- Closes the rear of a voltmeter's barrel and carries its two terminals, with 300 V AC between them.
- Datum: the barrel's axis and its end face.
- Barrel end: 21.2 mm across, open to 18.8 mm, with a rib on each side. Screws of 2 mm enter the ribs at x ±12.7.
- The plate must pass a 40 mm panel hole centred 8.2 mm above the axis.
- Terminals: brass, at x ±5, y -3.4. Each has a body 2.8 mm long (4.8 mm across, with a 6.2 mm knurl 0.8 mm long in the middle) and a 6 mm stud outside. Washers are 7 mm across.
- Neither the nuts outside nor the circuit board inside may bear on this part.
- Loads on each terminal: 50 N sideways or inward, and 0.5 Nm.
- It must not feed a flame. 0 to 50 °C.
- 200,000 a year.

Flame-retardant ABS is moulded round the terminals, which saves fixing them and locks their knurls.

The plate is 2.4 mm thick. That leaves 0.8 mm of plastic on each side of the knurl and lets the 2.8 mm body stand 0.2 mm proud at both faces, so nut and board seat on brass. At 0.5 Nm the ABS round the knurl's 0.5 mm of full diameter sees 500/(3.1 x π x 6.2 x 0.5) = 17 MPa of shear. That is to be tested.

Washers on the two terminals are only 3 mm apart, so a barrier stands between them. It is 1.2 mm thick, reaches 2.5 mm past the washers at each end, and is level with the studs' tips.

The outline follows barrel and ribs at 21.6 mm across. Its lowest point is 19.0 mm from the panel hole's centre, 1 mm inside. Two 2.2 mm holes take the screws.

The part in CadQuery (millimetres):

```python
"""Terminal plate. z = 0 is its outer face and z points into the barrel, whose end face lies at z = 2.4."""

import math

import cadquery as cq

EDGE = 0.8
DRAFT = 1
CLEAR_D = 2.2
WALL = 1.2
BORE_D = 19.2
EAR_W = 4.8
STUD_D = 3
STUD_POINT = 0.3
STUD_EDGE = 0.15
TERMINAL_L = 6
PLATE_T, BARRIER_L = 2.4, 12
TERMINALS = [(side * 5, -3.4) for side in (-1, 1)]
SHOULDER, KNURL, COLLAR, PIN = (4.8, 1), (6.2, 0.8), (4.8, 1), (1.7, 1.3)  # diameter, height
PROUD = 0.2  # of shoulder and collar, so that neither nut nor board bears on plastic
EAR_X = 12.7


def barrel_outline():
    """The barrel with a rib on each side, which takes one of the plate's screws."""
    r, h = BORE_D / 2 + WALL, EAR_W / 2
    fillet_x = math.sqrt((r + EDGE) ** 2 - (h + EDGE) ** 2)  # centre of the fillet between rib and barrel
    x, y = (c * r / (r + EDGE) for c in (fillet_x, h + EDGE))  # where it meets the barrel
    return (
        cq.Workplane("XY")
        .moveTo(EAR_X, -h)
        .threePointArc((EAR_X + h, 0), (EAR_X, h))
        .lineTo(fillet_x, h)
        .tangentArcPoint((x, y), relative=False)
        .threePointArc((0, r), (-x, y))
        .tangentArcPoint((-fillet_x, h), relative=False)
        .lineTo(-EAR_X, h)
        .threePointArc((-EAR_X - h, 0), (-EAR_X, -h))
        .lineTo(-fillet_x, -h)
        .tangentArcPoint((-x, -y), relative=False)
        .threePointArc((0, -r), (x, -y))
        .tangentArcPoint((fillet_x, -h), relative=False)
        .close()
    )


def plate_moulding():
    # barrier between the terminals, as high as they are
    barrier = (
        cq.Workplane("XY")
        .center(0, TERMINALS[0][1])
        .slot2D(BARRIER_L, WALL, 90)
        .extrude(-PROUD - TERMINAL_L, taper=DRAFT)
    )
    return (
        barrel_outline()
        .extrude(PLATE_T, taper=DRAFT)
        .union(barrier)
        .faces(">Z")
        .workplane(origin=(0, 0, 0))
        .rarray(2 * EAR_X, 1, 2, 1)
        .hole(CLEAR_D)
    )


def stud_profile(shank_d, length, steps):
    """Half outline: a pointed shank under z = 0, and above it steps of (diameter, height) with broken edges."""
    points, r, z = [(0, -length), (shank_d / 2 - STUD_POINT, -length), (shank_d / 2, STUD_POINT - length)], shank_d / 2, 0
    for d, height in steps:
        if d / 2 > r:
            points += [(r, z), (d / 2 - STUD_EDGE, z), (d / 2, z + STUD_EDGE)]
        else:
            points += [(r, z - STUD_EDGE), (r - STUD_EDGE, z), (d / 2, z)]
        r, z = d / 2, z + height
    return points + [(r, z - STUD_EDGE), (r - STUD_EDGE, z), (0, z)]


def stud(length, steps):
    return (
        cq.Workplane("XZ")
        .polyline(stud_profile(STUD_D, length, steps))
        .close()
        .revolve(360, (0, 0), (0, 1))
    )


def make_terminal():
    """The nut clamps the lugs on the shoulder, the knurl takes its torque, and the board is soldered on the pin."""
    return stud(TERMINAL_L, [SHOULDER, KNURL, COLLAR, PIN])


plate = plate_moulding()
for x, y in TERMINALS:  # the terminals are moulded in
    plate = plate.cut(make_terminal().translate((x, y, -PROUD)))

result = plate
```
